Close the underside of a waterproof servo whose body measures 32.4 x 16.8 mm at the seam. Heights are downward from that seam. The body's lip hangs 1.0 mm into this part, its outer face 1.2 mm in from the outside, and a gasket 0.5 mm wide sits outside the lip with half its 1.0 mm groove on this side. At the corners both pass inside the screws, the lip's outer face 2.1 mm from the screws' axes. At the +x end the lead leaves through a rubber boot in a notch of the body, 5.2 mm wide and open at the seam; this part closes the notch and squeezes the boot's neck, which reaches 0.15 mm below the seam. The boot's two flanges, one against the outside and one that starts 2.05 mm in from it, reach 0.5 mm below the seam. A circuit board, 29 x 13.8 mm and cut away to a 2.5 mm radius round each screw, lies with its underside at 4.6 mm; legs press on it from above at x -3.7 and 10.8, y ±6.35, and soldered terminals stick out 0.3 mm below it. Four 1.6 mm screws at ±14.5, ±6.7 come from below, with heads 2.9 mm across and 0.8 mm high, and clamp the whole case. The car leaves 9 mm under the seam, heads included. The servo gets splashed, submerged and left in the sun; 100,000 are built a year.

The cover has to hold the board up, carry the screw heads and seal. It is injection moulded in PA6-GF30, parted at the rim, so all its features draw one way or the other.

It is 6.1 mm high with a 0.9 mm floor. That leaves 0.6 mm under the board, twice what the terminals need. Four ledges stand under the body's legs and stop 0.1 mm short of the board, so the board is trapped but not bent when the screws pull down.

The corners are solid columns with 1.75 mm clearance holes, so the screw load goes straight to the seam and not through the floor. Reliefs 0.55 mm deep take the heads, which stand 0.25 mm proud: 6.35 mm in all, within the 9 mm.

A 0.5 mm land bears on the body. Inside it the rim is cut 0.5 mm deep for the gasket. The seam also has a 20 mm slit in each long side. A finer one in the cable end, 0.15 mm high, takes the outer half of the land, so only the inner 0.25 mm squeezes the boot's neck; behind it the gasket crosses the notch in a groove of the neck.

The part in build123d (millimetres):

```python
"""Bottom cover. z = 0 is its underside and z runs up, so the seam is at 6.1; x and y are from the middle, with the cable end at +x."""

from math import radians, tan
from build123d import *

CASE_L = 32.4
CASE_W = 16.8
CORNER_R = 1.0
DRAFT = 0.5
LOW_SEAM = 6.1
SLIT_L, SLIT_H = 20, 0.3  # in both long sides of the seam
END_SLIT_L, END_SLIT_H, END_SLIT_D = 8.5, 0.15, 0.25  # a finer one in the cable end
WALL = 1.15
FLOOR = 0.9
LAND, REBATE_H = 0.5, 0.5  # the cover seats on its land; the gasket lies inside it, half in the cover and half in the body
INSIDE_R = 0.3
SCREW_IN = 1.7
RELIEF_R, RELIEF_H = 1.55, 0.55
CLEAR_D = 1.75
POST_R = 0.9  # a corner post's radius is this plus the wall
SCREW_X, SCREW_Y = CASE_L / 2 - SCREW_IN, CASE_W / 2 - SCREW_IN
SCREWS = [(sx * SCREW_X, sy * SCREW_Y) for sx in (-1, 1) for sy in (-1, 1)]
EDGE_R = 0.2
BOARD_Z = 1.5
LEG_X, LEG_Y, LEG_L, LEG_W, BOARD_PLAY = (-3.7, 10.8), 6.35, 2.0, 1.1, 0.1
ON_BASE = (Align.CENTER, Align.CENTER, Align.MIN)
HANGING = (Align.CENTER, Align.CENTER, Align.MAX)


def level(z):
    return Plane.XY.offset(z)


def lean(height, angle=DRAFT):
    return height * tan(radians(angle))


def case_outline(z, inset=0):
    with BuildSketch(level(z)) as outline:
        RectangleRounded(CASE_L - 2 * inset, CASE_W - 2 * inset, CORNER_R - inset)
    return outline.sketch


def seam_path(inset):
    """The line that runs inside the walls at that inset, and passes inside the four screw posts."""
    post, turn, reach = POST_R + inset, SCREW_IN - inset, POST_R + SCREW_IN
    with BuildLine() as path:
        side = Line((0, SCREW_Y + turn), (SCREW_X - reach, SCREW_Y + turn))
        first = JernArc(side @ 1, (1, 0), turn, -90)
        round_post = JernArc(first @ 1, (0, -1), post, 90)
        last = JernArc(round_post @ 1, (1, 0), turn, -90)
        Line(last @ 1, (SCREW_X + turn, 0))
        mirror(about=Plane.XZ)
        mirror(about=Plane.YZ)
    return path.wire()


def seam_outline(z, inset):
    with BuildSketch(level(z)) as outline:
        make_face(seam_path(inset).edges())
    return outline.sketch


with BuildPart() as cover:
    loft([case_outline(0, lean(LOW_SEAM)), case_outline(LOW_SEAM)])
    fillet(cover.edges().group_by(Axis.Z)[0], EDGE_R)
    loft([seam_outline(FLOOR, WALL + lean(LOW_SEAM - FLOOR)), seam_outline(LOW_SEAM, WALL)], mode=Mode.SUBTRACT)
    fillet(cover.edges().filter_by_position(Axis.Z, FLOOR - 0.01, FLOOR + 0.01), INSIDE_R)
    extrude(seam_outline(LOW_SEAM - REBATE_H, LAND), REBATE_H, mode=Mode.SUBTRACT)
    with Locations((0, 0, LOW_SEAM)):
        Box(SLIT_L, 2 * CASE_W, SLIT_H, align=HANGING, mode=Mode.SUBTRACT)
    with Locations((CASE_L / 2, 0, LOW_SEAM)):
        Box(2 * END_SLIT_D, END_SLIT_L, END_SLIT_H, align=HANGING, mode=Mode.SUBTRACT)
    with BuildSketch(level(FLOOR)):  # ledges under the board
        with Locations(*[(x, side * (LEG_Y + LEG_W / 2)) for x in LEG_X for side in (-1, 1)]):
            Rectangle(LEG_L, 2 * LEG_W)
    extrude(amount=BOARD_Z - BOARD_PLAY - FLOOR)
    with BuildSketch():  # corner reliefs for the screw heads
        with GridLocations(CASE_L + 2 * RELIEF_R, CASE_W + 2 * RELIEF_R, 2, 2):
            RectangleRounded(2 * SCREW_IN + 4 * RELIEF_R, 2 * SCREW_IN + 4 * RELIEF_R, RELIEF_R)
    extrude(amount=RELIEF_H, mode=Mode.SUBTRACT)
    with Locations(*SCREWS):
        Cylinder(CLEAR_D / 2, LOW_SEAM, align=ON_BASE, mode=Mode.SUBTRACT)

result = cover.part
```
